Job: join a motor's earth post to its aluminium rear bracket, as part of the protective earth.

- Datum: the bracket's flat deck, with its M3 screw at the origin.
- The post's axis is 11.7 mm away. Its end face, 4.2 mm across with an M3 thread, stands 1.2 mm above the deck. That height varies a little from motor to motor.
- Both screws have washers 6 mm across.
- The bracket's screw lies 19.3 mm from the shaft's axis and the post 19.6 mm. The part must stay between a round wall of 15.7 mm radius and the deck's edge at 23 mm.
- The conductor that feeds the post has 0.8 mm² of copper, and the path must pass a 25 A bond test.
- 100,000 a year, in air of up to about 95 °C.

Two screw faces at different heights call for a strip with a step. I blank it from 0.5 mm C260 brass, which bends without cracking, and tin it so that the contact faces stay clean against aluminium and brass.

Each eye is 6.6 mm across, just larger than the washer, with a 3.4 mm hole. An eye much larger would touch the round wall: the one on the bracket clears it by 0.3 mm.

Between the eyes the strip narrows to 3 mm. Its section there is 3 × 0.5 = 1.5 mm², the smallest in the part and nearly twice that of the copper before it. Brass conducts less well than copper, but this path is short.

A 45° crank with 0.5 mm inner radii makes the 1.2 mm step. Being thin and narrow, it gives when the post stands a little high or low, so both eyes are pulled flat.

The part in CadQuery (millimetres):

```python
"""Earth tag. Links the earth post to the bracket; its crank gives to the post's height. z = 0 lies on the deck."""

from math import cos, dist, radians, sin, tan
import cadquery as cq

DRAFT = 0.5
M3_CLEAR = 3.4
TEETH = 12
EARTH_TOOTH = 4
EARTH_ANGLE, EARTH_SCREW_ANGLE = 360 * EARTH_TOOTH / TEETH, 155
EARTH_POST_R = 19.6
TAG_T, TAG_W, TAG_EYE_D, TAG_RISE, TAG_BEND_R, TAG_BEND = 0.5, 3, 6.6, 1.2, 0.5, 45
DECK_SCREW_R, CARRIER_SCREW_ANGLES = 19.3, (0, 180)


def polar(r, angle):
    return r * cos(radians(angle)), r * sin(radians(angle))


def lean(height, angle=DRAFT):
    return height * tan(radians(angle))


def spots(places, diameter, height):
    return cq.Workplane("XY").pushPoints(places).circle(diameter / 2).extrude(height)


EARTH_POST_AT = polar(EARTH_POST_R, EARTH_ANGLE)


def deck_screws():
    return [polar(DECK_SCREW_R, angle) for angle in (*CARRIER_SCREW_ANGLES, EARTH_SCREW_ANGLE)]


TAG_SPAN = dist(EARTH_POST_AT, deck_screws()[2])


def tag_outline(span, height):
    return (
        spots([(0, 0), (span, 0)], TAG_EYE_D, height)
        .union(cq.Workplane("XY").box(span, TAG_W, height, centered=(False, True, False)))
        .edges("|Z")
        .filter(lambda e: abs(e.Center().y) > TAG_W / 4)
        .fillet(1)
    )


def bends(*places):
    first, second = [cq.selectors.NearestToPointSelector((x, 0, z)) for x, z in places]
    return first + second


run, middle = TAG_RISE / lean(1, TAG_BEND), TAG_T / 2
mitre = lean(middle, TAG_BEND / 2)
foot, head = (TAG_SPAN - run) / 2, (TAG_SPAN + run) / 2
under = [(foot + mitre, 0), (head + mitre, TAG_RISE)]
over = [(foot - mitre, TAG_T), (head - mitre, TAG_RISE + TAG_T)]

tag = (
    cq.Workplane("XZ")
    .polyline([
        (-TAG_EYE_D, 0), *under, (TAG_SPAN + TAG_EYE_D, TAG_RISE),
        (TAG_SPAN + TAG_EYE_D, TAG_RISE + TAG_T), *reversed(over), (-TAG_EYE_D, TAG_T),
    ])
    .close()
    .extrude(TAG_EYE_D, both=True)
    # inside of each bend, then its outside
    .edges(bends(over[0], under[1])).fillet(TAG_BEND_R)
    .edges(bends(under[0], over[1])).fillet(TAG_BEND_R + TAG_T)
    .intersect(tag_outline(TAG_SPAN, TAG_RISE + TAG_T))
    .cut(spots([(0, 0), (TAG_SPAN, 0)], M3_CLEAR, TAG_RISE + TAG_T))
)

result = tag
```
